The sample room of a luminescence reader must be dark. Floor, side walls and roof exist already; this part shuts the back.

Positions: x from the centreline, y back from a line 171 mm behind the instrument's front, z from the bench.

- Floor at z 20, side walls at x ±238.5, roof underside at z 158. The roof extends back to y 340, and between x -100 and 44 to y 394. It is fitted after this wall.
- Foam strip, 16 x 6 mm, will be laid round the front face. It should stand out 4 mm at sides and top and be squeezed to 2.8 mm there.
- M4 threads in the floor at x -150, 0 and 150, y 355.
- A drive motor and its mounting reach back to y 336.5. Behind, the room is free to y 371.
- Five cables and a light guide pass at x -180, z 50, through a blind rubber grommet made for a 20 mm hole.
- No load beyond the foam's pressure.
- Quantity: 400 a year.

What matters is a straight, opaque wall whose edges keep an even gap for the foam. Folded 1.2 mm DC01 does this at little weight. It is powder coated black, since its front face looks into the dark room.

The wall measures 471.4 x 135.2 mm. That leaves 2.8 mm to both side walls and to the roof, the thickness to which the foam is squeezed. Its front face stands at y 338, 1.5 mm behind the motor's mounting.

All four edges are folded backward, away from the motor. At the sides and top the flanges are 10.7 mm deep and keep the thin sheet from bowing under the foam. The bottom one is 23.2 mm deep and serves as the foot, with three 4.5 mm holes for M4 screws.

The flanges stop short of each other at the corners, with 0.5 mm reliefs for bending. Light could pass there, but the foam on the front face covers them. The 20 mm hole takes the grommet.

The part in CadQuery (millimetres):

```python
"""Bulkhead. Shuts the back of the sample room; a foam strip round its face covers its corners and fills the gap."""

import math
import cadquery as cq

T, R = 1.2, 1.5  # sheet: thickness, inner bend radius
TB = 2
BEND = T + R
CLEAR = {3: 3.4, 4: 4.5, 5: 5.5}
RELIEF = 0.5
FLOOR = 18
BASE_HALF = 240.5
SEAL_GAP = 2.8
DECK = 163
DECK_T = 5
BULKHEAD_Y = 338
GROMMET = (-180, 50)
DECK_HALF = BASE_HALF - TB - SEAL_GAP

BULKHEAD_SCREWS = [(x, BULKHEAD_Y + 17) for x in (-150, 0, 150)]

# the flat of the web, between its bends
BOTTOM = FLOOR + TB + BEND
TOP = DECK - DECK_T - SEAL_GAP - BEND
WIDTH = 2 * (DECK_HALF - BEND)
HEIGHT = TOP - BOTTOM


def flange(reach, length, leg, turn):
    """A bend and its leg along an edge at this reach below the web's centre, less the reliefs at its ends, turned about the centre."""
    s = math.sqrt(0.5)
    return (
        cq.Workplane("YZ")
        .moveTo(0, -reach)
        .threePointArc((BEND - BEND * s, -reach - BEND * s), (BEND, -reach - BEND))
        .lineTo(BEND + leg, -reach - BEND)
        .lineTo(BEND + leg, -reach - R)
        .lineTo(BEND, -reach - R)
        .threePointArc((BEND - R * s, -reach - R * s), (T, -reach))
        .close()
        .extrude(length / 2 - RELIEF, both=True)
        .rotate((0, 0, 0), (0, 1, 0), turn)
    )


wall = (
    cq.Workplane("XY")
    .box(WIDTH, T, HEIGHT, centered=(True, False, True))
    .union(flange(HEIGHT / 2, WIDTH, 20.5, 0))
    .union(flange(WIDTH / 2, HEIGHT, 8, 90))
    .union(flange(HEIGHT / 2, WIDTH, 8, 180))
    .union(flange(WIDTH / 2, HEIGHT, 8, 270))
    .translate((0, BULKHEAD_Y, (BOTTOM + TOP) / 2))
)

screws = (
    cq.Workplane("XY", origin=(0, 0, FLOOR + TB + T))
    .pushPoints(BULKHEAD_SCREWS)
    .circle(CLEAR[4] / 2)
    .extrude(-2)
)
grommet = (
    cq.Workplane("XZ", origin=(0, BULKHEAD_Y, 0))
    .pushPoints([GROMMET])
    .circle(20 / 2)
    .extrude(-2)
)

result = wall.cut(screws).cut(grommet)
```
